Requirements for the hinge pin of a prosthetic finger's middle joint:

- It passes through a fork whose two cheeks have 3 mm holes. Measured from the finger's mid-plane, the cheeks run from 4.8 to 6.9 mm on each side.
- Between the cheeks, two bronze bushes with a 3.04 mm bore turn on it. They lie from 3.0 to 4.7 mm on each side.
- Round the holes, each cheek has a flat seat 6.4 mm across.
- It must not work loose sideways, yet a clinic technician must be able to take it out with a screwdriver. Pressing it out would mark the anodised fork.
- The joint swings through more than 75°, many times a day.
- A hard push on the fingertip loads the pin with about 600 N, shared by both bushes.
- Sweat reaches it.

Each hand has four such joints, and 600 hands are built a year.

The pin must come out without a press, so it has a head on one side and a thread for a screw on the other. It is turned from 420 stainless bar, bought tempered, and passivated against sweat.

The shank is 2.99 mm, a sliding fit in the fork with 0.05 mm of play in the bushes. It is 13.8 mm long, the distance between the two seats, so its end is flush and the head of a short M2 screw closes the joint. The pin's own head is 6 mm across and 1 mm thick, and sits in its 6.4 mm seat.

The thread is the weak spot. It runs 4.6 mm in, past the edge of the cheek, and leaves a wall of 0.5 mm. There the section is 3.9 mm², so 600 N / 2 / 3.9 mm² = 77 MPa in shear, and 300 N × 2 mm / 2.1 mm³ = 286 MPa in bending from mid-cheek to mid-bush, which tempered steel bears. The screw itself only keeps the pin in place. It goes in with removable thread locker, so that the swinging joint doesn't work it loose.

To undo the joint, the technician needs a hold on the pin too: with only a conical dimple in a round head, it could turn along with the locked screw. So the head has a slot right across it, 0.9 mm wide and 0.6 mm deep, for a second screwdriver with a 0.8 mm blade. Under the slot 0.4 mm of the head is left, which is enough, as the head only keeps the pin in place.

The model, in OpenSCAD:

```openscad
// Middle pin. A headed pin, tapped for the screw that closes it on the other side.
//
// The origin lies under the head, on a cheek's seat 6.9 from the finger's mid-plane; the shank runs toward -Z.

$fn = 96;
eps = 0.01;

PIN = 3;
FORK_FACE = 6.9;
PIN_HEAD = 6;
DRIVER_SLOT = [0.9, 0.6];                 // width and depth, for a 0.8 blade

// A blind thread, with the core hole running on under it.
module tapped(d, core, thread, depth) {
    translate([0, 0, -eps]) {
        cylinder(h = thread + eps, d = d);
        cylinder(h = depth + eps, d = core);
    }
}

r = (PIN - 0.01) / 2;

difference() {
    rotate_extrude()
        polygon([
            [0, 1],
            [PIN_HEAD / 2 - 0.4, 1],
            [PIN_HEAD / 2, 0.6],
            [PIN_HEAD / 2, 0],
            [r, 0],
            [r, 0.15 - 2 * FORK_FACE],
            [r - 0.15, -2 * FORK_FACE],
            [0, -2 * FORK_FACE]
        ]);

    translate([0, 0, -2 * FORK_FACE])
        tapped(2, 1.6, 4.6, 5.6);

    translate([0, 0, 0.01])
        cylinder(h = 0.99 + eps, d1 = 0.02, d2 = 2 + 2 * eps);

    // the slot holds the pin while its screw is turned
    translate([0, 0, 1])
        cube([PIN_HEAD + 1, DRIVER_SLOT[0], 2 * DRIVER_SLOT[1]], center = true);
}
```
